This is the inner half of a pool robot's outlet nozzle; an outer shell with three flaps is joined to it for good. Distances run along the pump's shaft from the robot's middle.
- Shell: 72 mm inside. Its mouth crosses the shaft line at 166, leaning back 6° at the top, with a 3 mm front wall.
- Flaps: 2 mm pins in eyes that are open behind and must be closed. Two upright pins stand 27.5 mm either side of the middle, leaning 3° together at the top; one lies 25.5 mm below the middle. The pins' ends lie in the eyes, 14.5 to 18 mm from the middle of each upright pin and 7 to 10.5 mm from that of the lower one. The two side flaps shut on a rim of this part, 0.5 mm behind the mouth's face; the lower one shuts 1 mm deeper.
- Duct: a 60.8 mm spout from 142.7 to 150, with a 2 mm O-ring round it; in its middle an 8 mm bore from 138 to 150. Stop ribs at 49° either side of the bottom, reaching to 34 mm radius, must limit turning to 40° each way.
- The jet, 15.5 m³/h, must leave some 27° upward.
- No gap to the impeller over 9 mm.
- 60,000 a year.

One set of blades answers two of the demands. Five curved louvres, 1.4 mm thick and 8.5 mm apart, start at 4° and end at 35°; the water follows them only partly, hence about 27°. The gaps are about 7 mm, so no finger gets through.

They stand in a 2 mm plate, 71.6 mm across, that lies at the mouth's slant behind the shell's front wall. Six small posts on it close the eyes behind the flaps' pins, so joining the two halves also locks the flaps in.

Toward the duct a sleeve slides over the spout, with a step at its end that squeezes the O-ring by 15 to 17%. A 7.6 mm pin turns in the duct's bore and takes a screw from behind. A lug, 8 mm wide and 6 mm long, meets the stop ribs after 40°. ASA is moulded here because the shell's joint has to weld and the mouth sees sun. The mould parts along the louvres, so they need no slides. Three other things must draw from its front half too. The hub in the middle narrows by 0.6° both ways from the parting, toward the mouth from 10.1 to 9.9 mm; with one taper toward the duct it would catch by 0.1 mm a side. The outside of the flaps' rim likewise narrows both ways from the plate, where one taper would catch by 0.03 mm. The six posts would overhang by 0.14 mm on their upper sides if they stood straight and square on the slanted plate, so they taper by 7°: 6° for the slant, and 1° of draft along the shaft. Their tips are still 1.4 mm wide, enough to keep the 2 mm pins in.

CAD program (build123d, mm):

```python
"""Nozzle seat. z runs outward along the pump's shaft from the robot's middle, y points up.

The leaves are the two side flaps, the tongue is the lower one.
"""

import math
from build123d import *

DRAFT = 1.5
RIB_DRAFT = 0.6
WALL, GAP = 3, 0.3
PILOT_D = 2.8
DUCT_OUT = 150
DUCT_R = 32.3
GUIDE_HUB = 138
MOUTH_Z = 166
MOUTH_SLANT, LEAF_TILT = -6, 3  # the mouth leans back and the leaves' hinges lean together, so that their weight shuts them
LEAF_X = 27.5
LEAF_T = 2
LEAF_FACE = 1.5
LEAF_DROP = 0.8
LEAF_OPEN = 80
BARREL_R, BARREL_L, PIN_D, PIN_L, EYE_R = 2, 29, 2, 3.5, 2.5
HINGE_Z = LEAF_FACE - BARREL_R
TONGUE_Y, TONGUE_R, TONGUE_FLARE, TONGUE_BARREL, TONGUE_OPEN = -25.5, 6.3, 19, 14, 50
SEAT_R, SEAT_FLAT, SEAT_T, SOCKET_R, SLEEVE_R, SLEEVE_Z, SEAT_HUB_R = 35.8, 35.2, 2, 30.8, 34.2, 143, 3.8
JET_R, LOUVRE_Y, LOUVRE_PITCH, LOUVRES, LOUVRE_T, LOUVRE_ANGLES, LOUVRE_SPAN = 30, -14, 8.5, 5, 1.4, (4, 35), (-11.7, -2.5)
SIDES = (1, -1)
MOUTH = Pos(0, 0, MOUTH_Z) * Rot(MOUTH_SLANT, 0, 0)


def tan(degrees):
    return math.tan(math.radians(degrees))


def polar(r, degrees):
    return r * math.cos(math.radians(degrees)), r * math.sin(math.radians(degrees))


def drafted(outline, z0, z1, draft=DRAFT):
    """The outline stands at z0 and narrows toward z1."""
    face = outline.faces()[0]
    face = face if face.normal_at().Z > 0 else -face
    way = (0, 0, abs(z1 - z0))
    solid = Solid.extrude_taper(face, way, draft) if draft else Solid.extrude(face, way)
    return Pos(0, 0, z0) * (solid if z1 > z0 else solid.mirror(Plane.XY))


def rounded(w, l, r=0, at=(0, 0)):
    with BuildSketch() as outline:
        with Locations(at):
            RectangleRounded(w, l, r) if r else Rectangle(w, l)
    return outline.sketch


def polygon(points):
    return Face(Wire.make_polygon([(*p, 0) for p in points]))


def block(w, l, z0, z1, at=(0, 0), r=0, draft=0):
    return drafted(rounded(w, l, r, at), z0, z1, draft)


def peg(d, z0, z1, at=(0, 0), draft=0):
    """A round boss or core pin, d across at z0."""
    h, base = abs(z1 - z0), Plane((*at, z0), x_dir=(1, 0, 0), z_dir=(0, 0, z1 - z0))
    return Solid.make_cone(d / 2, d / 2 - h * tan(draft), h, base) if draft else Solid.make_cylinder(d / 2, h, base)


def turned(points):
    """A profile of (radius, z), turned about z."""
    return Solid.revolve(Face(Wire.make_polygon([(r, 0, z) for r, z in points])), 360, Axis.Z)


def across(outline, width):
    """An outline of (x, z), drawn out along y to both sides."""
    return Plane.XZ.location * drafted(outline, -width / 2, width / 2, 0)


def rib(profile, root, z0, z1):
    """A radial rib of that (radius, z) profile, root thick at z0 and thinner toward z1."""
    return (across(polygon(profile), 2 * root) & block(400, root, z0, z1, draft=RIB_DRAFT)).solid()


LUG_W = 8
LUG_L = 6


def tongue_plan(grow, foot):
    """The tongue's outline from its round tip down to foot."""
    r, middle = TONGUE_R + grow, -TONGUE_R - GAP
    x, y = polar(r, TONGUE_FLARE)
    wide = x + (middle + y - foot) * tan(TONGUE_FLARE)
    with BuildSketch() as plan:
        with BuildLine():
            ThreePointArc((x, middle + y), (0, middle + r), (-x, middle + y))
            Polyline((-x, middle + y), (-wide, foot), (wide, foot), (x, middle + y))
        make_face()
    return plan.sketch


LEAF_PLACES = [Pos(s * LEAF_X, 0) * Rot(0, 0, 90 - s * (90 - LEAF_TILT)) for s in SIDES]
LEAF_HINGES = [at * Plane((0, 0, HINGE_Z), x_dir=(1, 0, 0), z_dir=(0, -1, 0)).location for at in LEAF_PLACES]
TONGUE_HINGE = Plane((0, TONGUE_Y, HINGE_Z), x_dir=(0, -1, 0), z_dir=(-1, 0, 0)).location
HINGES = [*[(hinge, BARREL_L, LEAF_OPEN, BARREL_R - LEAF_DROP) for hinge in LEAF_HINGES], (TONGUE_HINGE, TONGUE_BARREL, TONGUE_OPEN, LEAF_T / 2)]
FLAP_EDGE = EYE_R + GAP


def beyond_hinges(inset):
    """All of the mouth that lies further out than inset from the leaves' pins."""
    return [at * rounded(40, 100, at=(20 - inset, 0)) for at in LEAF_PLACES]


def seat_opening(grow):
    with BuildSketch() as opening:
        Circle(JET_R + grow)
        add([*beyond_hinges(FLAP_EDGE + 1.6 - grow), rounded(100, 100, at=(0, TONGUE_Y + FLAP_EDGE + 1.7 - grow - 50))], mode=Mode.SUBTRACT)
    return opening.sketch


def louvre_line(k, offset):
    """Three points (y, z) along a louvre, offset from its middle toward its hollow side."""
    first, last = map(math.radians, LOUVRE_ANGLES)
    r, y = (LOUVRE_SPAN[1] - LOUVRE_SPAN[0]) / (math.sin(last) - math.sin(first)), LOUVRE_Y + k * LOUVRE_PITCH
    z = MOUTH_Z + LOUVRE_SPAN[0] + (y + LOUVRE_PITCH / 2) * tan(MOUTH_SLANT)
    return [(y + r * math.cos(first) - (r - offset) * math.cos(a), z - r * math.sin(first) + (r - offset) * math.sin(a)) for a in (first, (first + last) / 2, last)]


def louvres():
    """They turn the jet upward by about 27 degrees, so that a turned nozzle pushes sideways; their gaps of 7 keep a child's finger out."""
    with BuildSketch() as sections:
        for k in range(LOUVRES):
            hollow, back = louvre_line(k, LOUVRE_T / 2), louvre_line(k, -LOUVRE_T / 2)
            with BuildLine():
                ThreePointArc(*hollow)
                ThreePointArc(*back)
                Line(hollow[0], back[0])
                Line(hollow[-1], back[-1])
            make_face()
    return [Rot(0, 0, 90) * across(face, 2 * JET_R) for face in sections.faces()]


def louvre_parting():
    """All that lies behind the parting, which climbs each louvre and ramps down to the next."""
    teeth = [louvre_line(k, (n - 1) * LOUVRE_T / 4)[n] for k in range(LOUVRES) for n in range(3)]
    return Rot(0, 0, 90) * across(polygon([(teeth[0][0], 0), *teeth, (JET_R, DUCT_OUT), (JET_R, 0)]), 4 * JET_R)


back, rim = -WALL - SEAT_T, LEAF_FACE - LEAF_T
with BuildPart() as seat:
    add(turned([(SOCKET_R + 1.35, SLEEVE_Z), (SLEEVE_R, SLEEVE_Z), (SLEEVE_R + 0.25, MOUTH_Z), (SOCKET_R - 0.2, MOUTH_Z), (SOCKET_R, SLEEVE_Z + 2.6), (SOCKET_R + 1.25, SLEEVE_Z + 2.6)]))
    add(MOUTH * block(100, 100, back + 1, 20), mode=Mode.SUBTRACT)
    add(peg(2 * SEAT_R, SLEEVE_Z, MOUTH_Z + 5) & MOUTH * block(100, 100, back, -WALL, (SEAT_FLAT - 50, 0)))  # its flat hides the gate's stub
    # the wall round the opening narrows both ways from the plate; in front it is the flaps' rim
    add(drafted(seat_opening(1.5), MOUTH_Z + 5, DUCT_OUT - 2, RIB_DRAFT) & MOUTH * block(100, 100, LOUVRE_SPAN[0], -WALL - 1))
    add(drafted(seat_opening(1.6), DUCT_OUT - 2, MOUTH_Z + 5, RIB_DRAFT) & MOUTH * block(100, 100, -WALL - 1, rim))
    add(drafted(seat_opening(0), MOUTH_Z + 5, DUCT_OUT - 2, RIB_DRAFT) & MOUTH * block(100, 100, LOUVRE_SPAN[0] - 1, 5), mode=Mode.SUBTRACT)
    add(drafted(seat_opening(0.25), DUCT_OUT - 2, MOUTH_Z + 5, RIB_DRAFT) & louvre_parting(), mode=Mode.SUBTRACT)
    add([louvre & drafted(seat_opening(0.6), DUCT_OUT, MOUTH_Z + 5, 0) for louvre in louvres()])
    add(MOUTH * drafted(tongue_plan(GAP, TONGUE_Y), HINGE_Z - LEAF_T / 2, LEAF_FACE, 0), mode=Mode.SUBTRACT)
    # posts that close the nozzle's eyes behind the pins; they taper by the mouth's slant and 1 degree more, to draw along the shaft
    for hinge, length, *_ in HINGES:
        for s in SIDES:
            foot = Pos(0, -(PIN_D + GAP) / 2 - 1.5, s * (length + PIN_L + 0.5) / 2) * Rot(-90, 0, 0)
            add(MOUTH * hinge * foot * block(PIN_D - 0.2, PIN_L - 0.9, 0, 1.5, draft=1 - MOUTH_SLANT))
    # the hub narrows both ways from the parting
    add(peg(2 * SEAT_HUB_R + 2.6, DUCT_OUT + 1, MOUTH_Z, draft=RIB_DRAFT) - MOUTH * block(100, 100, HINGE_Z - LEAF_T / 2 - GAP, 20))
    add(peg(2 * SEAT_HUB_R + 3, MOUTH_Z, DUCT_OUT, draft=RIB_DRAFT) & louvre_parting())
    add(peg(2 * SEAT_HUB_R, DUCT_OUT, GUIDE_HUB - 0.2, draft=RIB_DRAFT))
    add(peg(PILOT_D, GUIDE_HUB - 0.2, DUCT_OUT - 1, draft=RIB_DRAFT), mode=Mode.SUBTRACT)
    add(peg(2 * SEAT_HUB_R - 2, MOUTH_Z, DUCT_OUT + 2, draft=1), mode=Mode.SUBTRACT)
    lug = rib([(DUCT_R, SLEEVE_Z), (SLEEVE_R - 0.3, SLEEVE_Z), (SLEEVE_R - 0.4, SLEEVE_Z - LUG_L), (DUCT_R + 0.1, SLEEVE_Z - LUG_L)], LUG_W, SLEEVE_Z, SLEEVE_Z - LUG_L)
    add(Rot(0, 0, -90) * lug)

result = seat.part
```
